- Touch bumper round the front of a driverless tow tractor: it yields, moves two hinges that trip switches, and recovers.
- Datum: floor under the rear axle; x forward, y left, z up (mm).
- Hinge pins at x = 590, y = ±238. From each, a 5 mm thick leaf points forward and 22° outward, centred at z = 169.
- Each leaf has M5 threads 34 and 66 from the pin, 15 above and below its centre.
- Tractor's nose at x = 978; about 200 of crush room must remain after tripping, which takes up to 75.
- The tractor behind is 680 wide; the path is 800.
- A laser scanner looks over the front at z = 209, and must not be blocked.
- Stay behind x = 1,400.
- Wet floors, daily knocks.
- 60 needed each year.

The band has to be its own spring, so it is cut from 0.8 mm stainless 301 spring strip and rolled. It needs no paint that would crack when it flexes.

Its front lies at x = 1,250. That gives 272 mm to the nose and leaves 197 mm after the latest trip. It is 698 mm wide, 9 mm beyond the tractor on each side, with 51 mm left to the path's edge. It spans z = 100 to 200, so its top stays 9 mm under the scanner's view.

The tightest bow has a radius of 175 mm. Flattening it there costs 190,000 × 0.4 / 175 = 434 MPa, which hard spring strip takes without a permanent set. For the same reason the strip springs back in the rolls and must be rolled tighter than its final shape.

Four 5.5 mm holes at each end match the leaf. The edges are broken by 0.2 mm, since the band touches people's legs.

The part in build123d (millimetres):

```python
"""Bumper band."""

from math import cos, radians, sin, tan
from build123d import *

UP = (0, 0, 1)
LEFT = (0, 1, 0)
RIGHT = (0, -1, 0)
SIDES = (1, -1)  # left, right
UNDER = (Align.CENTER, Align.CENTER, Align.MAX)
CLEAR = {3: 3.4, 4: 4.5, 5: 5.5, 6: 6.6, 8: 9, 10: 11, 12: 13.5}  # clearance holes, ISO 273
BEND = {0.8: 4, 2: 2, 3: 4, 4: 4, 6: 8, 8: 10}  # inside radius for each thickness
leaf_t = 5
lever_t = 10
band_edge_break = 0.2
band_t, band_z, band_y, band_front, band_splay = 0.8, (100, 200), 349, 1250, 22
band_corner_x, band_corner_turn, band_radii = 1152, 65, (900, 175, 520)
hinge_at = (590, 238)
lever_z = 115
knuckle_length = 88
leaf_holes = [(run, rise) for run in (34, 66) for rise in (-15, 15)]


def at(x, y, z, out=UP):
    """A place on a face, with its z pointing out of it."""
    return Location(Plane((x, y, z), z_dir=out))


hinges = [Pos(hinge_at[0], s * hinge_at[1], 0) for s in SIDES]
leaves = [hinge * Pos(0, 0, lever_z + lever_t + knuckle_length / 2) * Rot(90 - 90 * s, 0, 0) * Rot(0, 0, band_splay) for hinge, s in zip(hinges, SIDES)]
band_screws = [at(run, leaf_t / 2 + band_t, rise, LEFT) for run, rise in leaf_holes]


def holes(spots, d, depth):
    with Locations(*spots):
        Cylinder(d / 2, depth, align=UNDER, mode=Mode.SUBTRACT)


def standing(plan, z0, z1, top=None):
    """Facets from z0 to z1 on a line of (x, y); they lean if the line at the top is another."""
    top = top or plan
    return [[(*plan[k], z0), (*plan[k + 1], z0), (*top[k + 1], z1), (*top[k], z1)] for k in range(len(plan) - 1)]


def folded(t, inward, facets, radii=None):
    """Sheet t thick behind flat facets, on the inward side of the first. A facet that shares an edge with an earlier one is bent from it."""
    sharp = [[Vector(p) for p in facet] for facet in facets]
    trimmed, bends = [list(facet) for facet in sharp], []
    normals = [sum((a.cross(b) for a, b in zip(facet, facet[1:] + facet[:1])), Vector()).normalized() for facet in sharp]
    metal = [normals[0] * (1 if normals[0].dot(Vector(inward)) > 0 else -1)]
    for child in range(1, len(sharp)):
        parent, ends = next((k, ends) for k in range(child) if len(ends := [p for p in sharp[k] if p in sharp[child]]) == 2)
        along, corners, into = (ends[1] - ends[0]).normalized(), {}, {}
        for k in (parent, child):
            first, second = (sharp[k].index(p) for p in ends)
            step = 1 if (first + 1) % len(sharp[k]) == second else -1
            into[k] = normals[k].cross(along * step)
            corners[k] = [(first, sharp[k][(first - step) % len(sharp[k])]), (second, sharp[k][(second + step) % len(sharp[k])])]
        angle, hinge = (-into[parent]).get_angle(into[child]), (-into[parent]).cross(into[child]).normalized()
        radius = radii[child - 1] if radii else BEND[t]
        reach = radius + t if into[child].dot(metal[parent]) > 0 else -radius
        setback = abs(reach) * tan(radians(angle / 2))
        span = [pick((p - ends[0] + (q - p) * (setback / (q - p).dot(into[k]))).dot(along) for k in into for _, q in [corners[k][n]]) for n, (p, pick) in enumerate(zip(ends, (max, min)))]
        for k in into:
            for (index, _), run in zip(corners[k], span):
                trimmed[k][index] = ends[0] + along * run + into[k] * setback
        a, b = (trimmed[parent][index] for index, _ in corners[parent])
        edge = Face(Wire.make_polygon([a, b, b + metal[parent] * t, a + metal[parent] * t]))
        bends.append(Solid.revolve(edge, angle, Axis(a + metal[parent] * reach, hinge)))
        metal.append(metal[parent].rotate(Axis((0, 0, 0), hinge), angle))
    flats = [Solid.extrude(Face(Wire.make_polygon(facet)), way * t) for facet, way in zip(trimmed, metal)]
    return flats[0].fuse(*flats[1:], *bends, tol=1e-4).clean()


def make_bumper_band_blank():  # stainless spring strip
    way, beside = Vector(cos(radians(band_splay)), sin(radians(band_splay))), Vector(-sin(radians(band_splay)), cos(radians(band_splay)))
    start = Vector(hinge_at) + way * 20 + beside * (leaf_t / 2 + band_t)
    half = [(start.X, start.Y), (start.X + (band_y - start.Y) / tan(radians(band_splay)), band_y), (band_corner_x, band_y), (band_front, band_y - (band_front - band_corner_x) * tan(radians(band_corner_turn)))]
    with BuildPart() as band:
        add(folded(band_t, RIGHT, standing(half + [(x, -y) for x, y in half[::-1]], *band_z), band_radii + band_radii[::-1]))
        holes([leaf * spot * Pos(0, 0, 1) for leaf in leaves for spot in band_screws], CLEAR[5], 3)
    return band.part


blank = make_bumper_band_blank()
t = band_t
size = band_edge_break
square = lambda edge: False

with BuildPart() as piece:
    add(blank)
    beside = {}
    for face in piece.faces():
        for edge in face.edges():
            beside.setdefault(edge, []).append(face)
    smooth = {edge for edge, faces in beside.items() if faces[0].normal_at(edge @ 0.5).dot(faces[-1].normal_at(edge @ 0.5)) > 0.999}
    flats = [face for face in piece.faces() if face.area > t * face.outer_wire().length / 2]
    skin = {*flats, *(bend for flat in flats for edge in flat.edges() if edge in smooth for bend in beside[edge])}
    rim = [edge for edge, faces in beside.items() if skin.intersection(faces) and edge not in smooth and not edge.is_closed]
    chamfer([edge for edge in rim if not square(edge)], size)

result = piece.part
```
